Close the rear of a servo motor's case, carry the shaft's sliding rear bearing and give the encoder its seat. The datum is the joint with the frame, plus toward the encoder.

The frame has an 88 H7 bore, four M4 threads at ±28.9, ±44.5, a 2.5 mm dowel at 10.5, −47, and its own O-ring. The bearing comes in a steel sleeve, 45.07 mm outside, pushed in from the frame's side; its 48 mm flange must stop at −0.3, and it reaches to 16. It passes on 328 N radially and 225 N toward the encoder.

The encoder's base seats at +12 and has a 75 mm register, 4.8 mm deep, with its own O-ring at the mouth. It brings two M3 screws at 37.5, 26 and −37.5, −26, a dowel at −37.5, 26, and four M4 screws at ±29.2, ±35.2 that also hold its cover. Power leads and splices need an annular space behind the coils, to about +6. Outside limit 100 mm square; 8,000 a year.

Two registers, a bearing hub and a hollow for the leads make this a casting: A380, die-cast, then turned. The front spigot and the hub are cut in one clamping, so that they run true to each other, and the rear spigot in a second, located on the hub's bore.

The front spigot is 87.99 mm, a close fit, because it centres the rotor. The rear one is 74.96 mm and 4.4 mm long. The hub is bored to 45, which leaves the sleeve 0.07 mm tight, and its end is faced at −0.3 for the sleeve's flange.

Between hub and rim the casting is hollow for the leads, with a wall of 2.9 to 3.4 mm behind and six ribs, 3 mm high, that tie the hub to the wall under the rear spigot against the 328 N. Outside, a 5 mm plate follows the frame, and an octagon 86 mm across rises from it to the encoder. Bays cut into the octagon let the four M4 heads sit on the plate. The encoder's threads are blind, so no screw opens a way into the case.

CAD program (CadQuery, mm):

```python
"""Rear bracket."""

import math
import cadquery as cq

FLANGE = 100
FLANGE_CORNERS = 135
FRONT_L = 17.5
CASE_PCD = 106
CASE_ANGLE = 33
CASE_HOLE = 4.3
FRAME_L, SIDE_H, SIDE_CROWN, SIDE_R = 78, 64, 49.9, 140
FLAT_W, RECESS_R = 66, 8.5
STATOR_D = 88
SPIGOT_L, LONG_SPIGOT_L, REGISTER_PLAY = 3.4, 4.4, 0.04
FRAME_PLAY = 0.01  # H7/h6: the spigot in the frame, REAR_SPIGOT below, centres the rotor in the stator
DOWEL_LOOSE = 2.6
DOWEL_OUT = 2
CASE_DOWEL = (10.5, -47)
ENCODER_DOWEL, ENCODER_DOWEL_L = (-37.5, 26), 12
LEAD_IN = 0.5
REAR_L, REAR_PLATE, REAR_CORNER, SADDLE_W, SADDLE_H, NOTCH_W = 12, 5, 27.4, 38, 49, 9
REAR_HUB_D, REAR_RIM_D, REAR_WALL, REAR_ROOM, RIB_T = 53, 85, 3.4, 79, 3
SLEEVE_D = 45
SLEEVE_FLANGE_T = 1
OCTAGON, OCTAGON_R = 86.4, 3
BASE_L = 7
COVER_SCREW = (29.2, 35.2)
REGISTER_D = 75
BASE_SCREW = (37.5, 26)
COVER_THREAD = 7.7
BASE_THREAD = 7.3
REAR_BEARING_AT = 94.7
STOCK = 0.5
OUTER_DRAFT, INNER_DRAFT, DEEP_DRAFT, ROOT_R = 1.5, 3, 2, 0.6
REAR_SPIGOT = STATOR_D - FRAME_PLAY
REGISTER_SPIGOT = REGISTER_D - REGISTER_PLAY
BASE_DOWEL_OUT = ENCODER_DOWEL_L - BASE_L - DOWEL_OUT  # toward the long spigot
REAR_AT = FRONT_L + FRAME_L
SLEEVE_AT = REAR_BEARING_AT - LEAD_IN
PITCH = {3: 0.5, 4: 0.7}


def polar(radius, angle):
    return radius * math.cos(math.radians(angle)), radius * math.sin(math.radians(angle))


def four(x, y):
    return [(x, y), (-x, y), (-x, -y), (x, -y)]


def lean(depth, angle=INNER_DRAFT):
    return depth * math.tan(math.radians(angle))


CASE_HOLES = four(*polar(CASE_PCD / 2, 90 - CASE_ANGLE))
COVER_HOLES = four(*COVER_SCREW)
BASE_HOLES = four(*BASE_SCREW)[::2]


def level(z):
    return cq.Workplane("XY", origin=(0, 0, z))


def profile(points):
    """A closed outline; a point's third number rounds that corner."""
    corners = [p[:2] for p in points]
    sketch = cq.Sketch().polygon(corners + corners[:1])
    for x, y, *radius in points:
        if radius:
            sketch = sketch.vertices(cq.selectors.NearestToPointSelector((x, y, 0))).fillet(radius[0]).reset()
    return sketch


def turned(points):
    """A profile of (radius, z) points, revolved about the Z axis."""
    return cq.Workplane("XZ").placeSketch(profile(points)).revolve(360, (0, 0, 0), (0, 1, 0))


def tap_drill_depth(d, depth):
    return depth + 2 * PITCH[d]


def tapped(part, places, z, d, depth):
    """Blind metric threads with their drilled run-out, down from z."""
    part = part.copyWorkplane(level(z)).pushPoints(places).hole(d, depth)
    return part.copyWorkplane(level(z)).pushPoints(places).hole(d - PITCH[d], tap_drill_depth(d, depth))


def dowel_hole(part, plane, depth):
    """The countersunk hole that a dowel slides into, down from the plane's origin."""
    return part.copyWorkplane(plane).pushPoints([(0, 0)]).cskHole(DOWEL_LOOSE, DOWEL_LOOSE + 2 * LEAD_IN, 90, depth)


def crown(y):
    """How far the crowned side stands out at the height y."""
    return SIDE_CROWN - SIDE_R + math.sqrt(SIDE_R**2 - y**2)


def case_outline():
    """The section that frame and brackets share: flat above and below, crowned sides, recessed corners."""
    x, y, flat = crown(SIDE_H / 2), SIDE_H / 2, FLAT_W / 2
    outline = cq.Workplane("XY").moveTo(x, -y)
    for s in (1, -1):
        outline = outline.threePointArc((s * SIDE_CROWN, 0), (s * x, s * y))
        for a, b in ((flat, y), (flat, FLANGE / 2), (-flat, FLANGE / 2), (-flat, y), (-x, y)):
            outline = outline.lineTo(s * a, s * b)
    recesses = cq.selectors.BoxSelector((-flat - 5, -y - 5, -1), (flat + 5, y + 5, 1))
    return cq.Sketch().face(outline.close().val()).vertices(recesses).fillet(RECESS_R).reset()


def octagon(corner):
    half = OCTAGON / 2
    right = [(corner, -half), (half, -corner), (half, corner), (corner, half)]
    return profile([(s * x, s * y, OCTAGON_R) for s in (1, -1) for x, y in right])


def screw_notches(places, floor, height):
    """Drafted bays for screw heads, open toward the corners."""
    bays = level(floor + height)
    for x, y in places:
        angle = math.degrees(math.atan2(math.copysign(1, y), math.copysign(1, x)))
        dx, dy = polar(NOTCH_W / 2, angle)
        bays = bays.moveTo(x + dx, y + dy).slot2D(2 * NOTCH_W, NOTCH_W, angle)
    return bays.extrude(-height, taper=OUTER_DRAFT)


def around_spigot(d, face, way, length=SPIGOT_L):
    """What is turned off a joint face that has a spigot; way is +1 if the spigot points to +z."""
    r, far = d / 2, FLANGE_CORNERS
    points = [(far, 0), (r, 0), (r, length - LEAD_IN), (r - LEAD_IN, length), (r - 4, length), (r - 4, length + 1), (far, length + 1)]
    return turned([(x, face + way * z) for x, z in points])


def is_root(edge, radius, z):
    """The round inside corner at the foot of a spigot."""
    return edge.geomType() == "CIRCLE" and abs(edge.radius() - radius) < 0.01 and abs(edge.Center().z - z) < 0.01


REAR_END, REAR_HUB_END = REAR_L + LONG_SPIGOT_L, SLEEVE_AT + SLEEVE_FLANGE_T - REAR_AT
REAR_BORE = [(SLEEVE_D / 2 + LEAD_IN, REAR_HUB_END), (SLEEVE_D / 2, REAR_HUB_END + 2 * LEAD_IN), (SLEEVE_D / 2, REAR_END)]


def rear_bracket_casting():
    nose, top = -SPIGOT_L - STOCK, REAR_END + STOCK
    front, rear = STATOR_D / 2 + STOCK, REGISTER_D / 2 + STOCK
    rim, hub, seat, floor, mouth = REAR_RIM_D / 2, REAR_HUB_D / 2, SLEEVE_D / 2 - 0.25, REAR_END - REAR_WALL, REAR_HUB_END - STOCK
    ledge = REAR_L - REAR_WALL + STOCK

    room = turned([(0, nose), (rim, nose), (rim - lean(ledge - nose), ledge, 1.5), (rear - 4, ledge, 1), (rear - 4.2, floor, 1.5), (hub + lean(floor - mouth), floor, 1.5),
                   (hub, mouth), (seat, mouth), (seat - lean(floor - mouth, DEEP_DRAFT), floor, 1), (0, floor)])
    # it keeps a wall behind the octagon's flats, clear of the coil ends
    room = room.cut(
        level(top)
        .polarArray(REAR_ROOM / 2, 180, 180, 3)
        .rect(10, 40, centered=(False, True))
        .extrude(REAR_PLATE / 2 - top, taper=INNER_DRAFT)
    )

    casting = level(-STOCK).placeSketch(octagon(REAR_CORNER)).extrude(REAR_L + 2 * STOCK, taper=OUTER_DRAFT)
    # a saddle on the +Y side, where the hollow would leave only about 1 mm of wall behind the octagon's flat
    saddle = cq.Sketch().rect(SADDLE_W, 12).vertices().fillet(1.5).reset()
    casting = casting.union(
        cq.Workplane("XY", origin=(0, SADDLE_H - 6, -STOCK)).placeSketch(saddle).extrude(REAR_L + 2 * STOCK, taper=OUTER_DRAFT)
    )
    casting = casting.cut(screw_notches(CASE_HOLES, REAR_PLATE, REAR_L))
    casting = casting.union(level(-STOCK).placeSketch(case_outline()).extrude(REAR_PLATE + STOCK, taper=OUTER_DRAFT))
    casting = casting.union(
        turned([(0, nose), (front - 0.1, nose), (front + 0.1, -STOCK), (rear + 0.1, -STOCK), (rear + 0.1, REAR_L + STOCK), (rear - 0.1, top), (0, top)])
    )
    casting = (
        casting.edges()
        .filter(lambda e: is_root(e, front + 0.1, -STOCK) or is_root(e, rear + 0.1, REAR_L + STOCK))
        .fillet(ROOT_R)
    )
    casting = casting.cut(room)
    # ribs from the hub to the wall under the encoder's spigot
    ribs = (
        level(floor + STOCK)
        .polarArray(hub + 4.5, 0, 360, 6)
        .rect(11, RIB_T + 2 * lean(8))
        .extrude(-3.5, taper=INNER_DRAFT)
    )
    return casting.union(ribs)


bracket = (
    rear_bracket_casting()
    .cut(around_spigot(REAR_SPIGOT, 0, -1))
    .cut(around_spigot(REGISTER_SPIGOT, REAR_L, 1, LONG_SPIGOT_L))
    .cut(level(REAR_END).circle(FLANGE_CORNERS).extrude(2 * STOCK))  # the stock on the end face
    .cut(turned([(0, -SPIGOT_L), (REAR_HUB_D / 2 + 1, -SPIGOT_L), (REAR_HUB_D / 2 + 1, REAR_HUB_END), *REAR_BORE, (0, REAR_END)]))
)
bracket = bracket.copyWorkplane(level(REAR_PLATE)).pushPoints(CASE_HOLES).hole(CASE_HOLE, REAR_PLATE)
bracket = dowel_hole(bracket, cq.Workplane("YX", origin=(*CASE_DOWEL, 0)), DOWEL_OUT + 0.7)
bracket = tapped(bracket, COVER_HOLES, REAR_L, 4, COVER_THREAD)
bracket = tapped(bracket, BASE_HOLES, REAR_L, 3, BASE_THREAD)
bracket = dowel_hole(bracket, cq.Workplane("XY", origin=(*ENCODER_DOWEL, REAR_L)), BASE_DOWEL_OUT + 1)

result = bracket
```
